- Folding propeller blade for a spraying drone, turning counter-clockwise seen from above; two per rotor.
- Pivot: an upright 9.96 mm steel bush, 30 mm from the rotor axis. The blade swings 100 degrees each way.
- Room at the pivot: 12 mm between two plates, including a 0.5 mm washer, 28 mm across, above and below.
- The next rotor's axis is 919 mm away; keep at least 150 mm between the discs.
- A pair lifts 66 N at 3,000 rpm for 2.4 N·m, and 125 N at 4,100 rpm. The pull on the pivot is then 1.7 kN.
- Rain, fertiliser, grit; often broken, so it must be cheap to replace.
- 1,600 a year, plus spares.

A twisted, tapering blade that breaks often and is needed by the thousand is a moulding. Glass-filled PA6 has the strength and keeps the price of a spare low.

Lift for little torque wants a large disc, so the tip lies 338.5 mm from the pivot: a 737 mm disc, 182 mm from its neighbour. The chord is widest, 60 mm, near the root and narrows to 11 mm. The angle falls from 19 to 7 degrees, close to a constant 280 mm pitch over the outer half.

The eye is 32 mm across and 10.7 mm thick, which with both washers leaves 0.3 mm of play. Solid, it would sink and hide voids. It is therefore cored from both faces to a 4 mm web between a 4 mm hub and a 3 mm rim, near the shank's own 4.8 mm. Radii join them, since the full 1.7 kN passes here. The 10.15 mm bore turns freely on the bush.

The model, in FreeCAD:

```python
"""Blade CCW."""

import math
import FreeCAD as App
import Part
from FreeCAD import Vector

PROP_D = 737
BLADE_PIVOT = 30
ROOT_D, ROOT_T, ROOT_BORE, ROOT_DRAFT = 32, 10.7, 10.15, 0.6
ROOT_GROOVE, ROOT_WEB = (9.1, 13), 4  # cored from both faces, between a deep hub and a rim
ROOT_HUB_BLEND, ROOT_RIM_BLEND = 1.5, 0.8  # web to hub; web and shank to rim
EDGE_T = 0.9
CAMBER, CAMBER_FROM, CAMBER_FULL = 0.06, 15, 60  # of the chord
SHANK_SLIM, SHANK_END = 0.3, 35  # at the eye the shank is thick almost from edge to edge (0 is a bar, 1 the aerofoil)
BLADE_L, BLADE_STEPS = PROP_D / 2 - BLADE_PIVOT, 48
BLADE = [(2, -15.5, 15.5, 0, 5.5), (15, -17, 16.5, 2, 4.8), (26, -21, 18, 8, 4.5), (42, -31, 23, 16, 4.5), (68, -36, 24, 19, 4.5), (105, -35, 23, 17, 4.4), (145, -31, 21, 14, 4.1),
         (190, -26, 19, 11.5, 3.7), (235, -20, 16, 9.5, 3.1), (275, -16, 13, 8.3, 2.6), (305, -13, 11, 7.5, 2.2), (325, -11, 8, 7, 1.8), (BLADE_L, -8, 3, 7, 1.4)]


def tan(a):
    return math.tan(math.radians(a))


def outline(corners):
    """A face in the XZ plane from corners (u, v), or (u, v, radius) where they are rounded."""
    points, joints, edges = [Vector(c[0], 0, c[1]) for c in corners], [], []
    for k, (p, c) in enumerate(zip(points, corners)):
        if len(c) < 3:
            joints.append((p,))
            continue
        a, b, r = (points[k - 1] - p).normalize(), (points[(k + 1) % len(points)] - p).normalize(), c[2]
        half = a.getAngle(b) / 2
        joints.append((p + a * (r / math.tan(half)), p + (a + b).normalize() * (r / math.sin(half) - r), p + b * (r / math.tan(half))))
    for this, following in zip(joints, joints[1:] + joints[:1]):
        if len(this) == 3:
            edges.append(Part.Arc(*this).toShape())
        if (following[0] - this[-1]).Length > 1e-6:
            edges.append(Part.LineSegment(this[-1], following[0]).toShape())
    return Part.Face(Part.Wire(edges))


def spin(profile):
    """Revolves corners (radius, height) about the z axis."""
    return outline(profile).revolve(Vector(0, 0, 0), Vector(0, 0, 1), 360)


def aerofoil(x, trailing, leading, angle, thick, hand):
    """A section of the blade; the thickest place is a third of the chord behind the leading edge."""
    bow = 4 * CAMBER * (leading - trailing) * min(max(x - CAMBER_FROM, 0) / (CAMBER_FULL - CAMBER_FROM), 1)
    slim = SHANK_SLIM + (1 - SHANK_SLIM) * min(max(x - CAMBER_FROM, 0) / (SHANK_END - CAMBER_FROM), 1)
    shape = ((0, 0), (0.04, 0.42), (0.14, 0.8), (0.33, 1), (0.55, 0.85), (0.78, 0.48), (1, 0))
    faces, curves = [], []
    for way in (1, -1):
        points = []
        for s, h in shape:
            y = leading + (trailing - leading) * s
            z = y * tan(angle) + bow * s * (1 - s) + way * (EDGE_T + h ** slim * (thick - EDGE_T)) / 2
            points.append(Vector(x, hand * y, z))
        curve = Part.BSplineCurve()
        curve.interpolate(Points=points, Parameters=[math.sqrt(s) + s for s, _ in shape])
        faces.append(points)
        curves.append(curve.toShape())
    return Part.Wire([curves[0], Part.LineSegment(faces[0][-1], faces[1][-1]).toShape(), curves[1], Part.LineSegment(faces[1][0], faces[0][0]).toShape()])


def blade_row(x):
    """The blade's sizes at any station, on fair curves through its rows that never overshoot them."""
    rates = [[(v - u) / (b[0] - a[0]) for u, v in zip(a, b)] for a, b in zip(BLADE, BLADE[1:])]
    slopes = [rates[0], *([2 * p * q / (p + q) if p * q > 0 else 0 for p, q in zip(a, b)] for a, b in zip(rates, rates[1:])), rates[-1]]
    k = sum(row[0] < x for row in BLADE[1:-1])
    step = BLADE[k + 1][0] - BLADE[k][0]
    t = (x - BLADE[k][0]) / step
    return [u + (v - u) * t * t * (3 - 2 * t) + step * t * (1 - t) * (p * (1 - t) - q * t) for u, v, p, q in zip(BLADE[k], BLADE[k + 1], slopes[k], slopes[k + 1])]


def wing(hand):
    start = BLADE[0][0]
    sections = [aerofoil(*blade_row(start + (BLADE_L - start) * k / BLADE_STEPS), hand) for k in range(BLADE_STEPS + 1)]
    return Part.makeLoft(sections, True, False, False, 8)


def blade(hand):
    r, lean, half, (inner, outer) = ROOT_D / 2, ROOT_T / 2 * tan(ROOT_DRAFT), ROOT_T / 2, ROOT_GROOVE
    part = wing(hand).fuse(spin([(0, -half), (r - lean, -half), (r, 0), (r - lean, half), (0, half)]))
    joint = [e for e in part.Edges if isinstance(e.Curve, Part.BSplineCurve) and e.Length > 2 * EDGE_T and e.BoundBox.XMax < ROOT_D]
    part = part.makeFillet(ROOT_RIM_BLEND, joint)
    part = part.cut(spin([(0, -half), (ROOT_BORE / 2 + lean, -half), (ROOT_BORE / 2, 0), (ROOT_BORE / 2 + lean, half), (0, half)]))
    for way in (-1, 1):
        part = part.cut(spin([(inner - 0.1, way * half), (inner, way * ROOT_WEB / 2, ROOT_HUB_BLEND), (outer, way * ROOT_WEB / 2, ROOT_RIM_BLEND), (outer + 0.1, way * half)]))
    return part


result = blade(1)
Part.show(result)
```
